Backbone of a two-wheeled truck that carries one end of a gantry. Sixty a year, outdoors.

Origin midway between the axles; x along the track, y up. Wheels run 14 mm inboard of the plate, 40 wide, 250 N each.

- x = -175: gear motor outboard, 110 across, pilot 50, four M6 on an 80 circle at 45 degrees.
- x = 175: axle spigot 20 across, 8.5 long, drawn in from outboard by an M8 screw on a washer 28 x 3.
- x = ±20, y = 0: M8 screws from inboard into the post's foot, 80 wide.
- Roller plate against the lower edge at y = -55: M6 screws from below at x = ±78.
- Outboard, M6 for brackets at x = ±18, y = -37; M5 for a clip at x = -14, y = 47.
- Inboard, encoder head: M3 at x = 149, y = ±11; lead, 3 mm, at x = 145.

The wheels' middle runs 40 mm inboard of the plate's middle, so 250 N twists the plate by 10 N m. In the full section of 110 by 12 mm the shear is 3 x 10,000 / (110 x 12²) = 1.9 MPa, so the rows of holes do no harm. Thickness is set by the screws instead: 12 mm leaves 3 mm of metal either side of the M6 threads in the lower edge.

The outline is a slot shape, 460 by 110 mm, whose round ends match the motor. A laser cuts it from 6061 plate. Seats and face holes follow on the mill in one clamping, so both axles stay parallel; the edge threads are tapped in a jig.

The motor's 50 mm seat has a lead-in. At the free axle, a 32 mm recess, 3 mm deep, sinks the washer and leaves 9 mm of plate on an 8.5 mm spigot, so the screw clamps the plate and not the spigot's end. Some spare holes are drilled too.

The part in build123d (millimetres):

```python
"""Truck plate. x along the row, y up from the axles, z outward."""

import math
from build123d import *

PITCH = {3: 0.5, 4: 0.7, 5: 0.8, 6: 1, 8: 1.25, 10: 1.5}
CLEAR = {3: 3.4, 4: 4.5, 5: 5.5, 6: 6.6, 8: 9, 10: 11}
CORE = {3: 2.5, 4: 3.3, 5: 4.2, 6: 5, 8: 6.8, 10: 8.5}
LEAD_IN = 0.5
GRID = 40
HALF = GRID / 2
WHEEL_D = 150
WHEEL_X = 175
AXLE_Z = WHEEL_D / 2
TRUCK_H, TRUCK_T, TRUCK_GAP = 110, 12, 14
SPARE_HOLES = {CLEAR[8]: [(55, 35)], CLEAR[6]: [(22, -20)], CLEAR[4]: [(88, 0), (78, 28), (78, -26)]}  # on each half of the truck plate
SINGLE_HOLES = {CLEAR[6]: [(0, -20)], CLEAR[3]: [(WHEEL_X, -31), (WHEEL_X - 13, -44), (WHEEL_X + 13, -44)]}  # in its middle, and under the free axle
WALK_PILOT = 50
WALK_PCD = 80
SPIGOT_D = 20
RECESS_D = 32
RECESS_DEEP = 3
CLIP_X = -14
CLIP_Z = 122
ROLLER_SCREW_X = 78
HEAD_X = (140, 158)
HEAD_SCREW = 11
HEAD_LEAD = 145
ANGLE_X = 18
ANGLE_HOLE = 18
ROLLER_SCREWS = [(s * ROLLER_SCREW_X, -TRUCK_GAP - TRUCK_T / 2) for s in (-1, 1)]  # into the truck plate's lower edge
DOWN = (Align.CENTER, Align.CENTER, Align.MAX)
Y = Vector(0, 1, 0)
Z = Vector(0, 0, 1)


def drill(points, out, d, depth):
    """Holes into the face that looks toward out."""
    with Locations(*[Plane(Vector(p), z_dir=out) for p in points]):
        Cylinder(d / 2, depth, align=DOWN, mode=Mode.SUBTRACT)


def tap(points, out, m, depth):
    """Blind metric threads, drilled three pitches deeper."""
    drill(points, out, m, depth)
    drill(points, out, CORE[m], depth + 3 * PITCH[m])


def seat(centre, out, d, depth):
    """A fitting bore with its lead-in."""
    drill([centre], out, d, depth)
    with Locations(Plane(Vector(centre), z_dir=out)):
        Cone(d / 2, d / 2 + LEAD_IN, LEAD_IN, align=DOWN, mode=Mode.SUBTRACT)


def circle_of(pcd, z=0.0, x=0.0):
    """Four points on a bolt circle."""
    side = pcd / 2 / math.sqrt(2)
    return [(x + a * side, b * side, z) for a in (-1, 1) for b in (-1, 1)]


top = TRUCK_T
with BuildPart() as plate:
    with BuildSketch():
        SlotCenterToCenter(2 * WHEEL_X, TRUCK_H)
    extrude(amount=top)
    seat((-WHEEL_X, 0, top), Z, WALK_PILOT, top)
    drill(circle_of(WALK_PCD, top, -WHEEL_X), Z, CLEAR[6], top)
    drill([(WHEEL_X, 0, top)], Z, SPIGOT_D, top)
    drill([(WHEEL_X, 0, top)], Z, RECESS_D, RECESS_DEEP)
    drill([(x, 0, top) for x in (-HALF, HALF)], Z, CLEAR[8], top)
    drill([(x, ANGLE_HOLE - TRUCK_H / 2, top) for x in (-ANGLE_X, ANGLE_X)], Z, 6, top)
    drill([(CLIP_X, CLIP_Z - AXLE_Z, top)], Z, 5, top)
    drill([(sum(HEAD_X) / 2, s * HEAD_SCREW, top) for s in (-1, 1)], Z, 3, top)
    drill([(HEAD_LEAD, 0, top)], Z, CLEAR[4], top)
    tap([(x, -TRUCK_H / 2, top / 2) for x, _ in ROLLER_SCREWS], -Y, 6, 15)
    for d, holes in SPARE_HOLES.items():
        drill([(s * x, y, top) for x, y in holes for s in (-1, 1)], Z, d, top)
    for d, holes in SINGLE_HOLES.items():
        drill([(x, y, top) for x, y in holes], Z, d, top)

result = plate.part
```
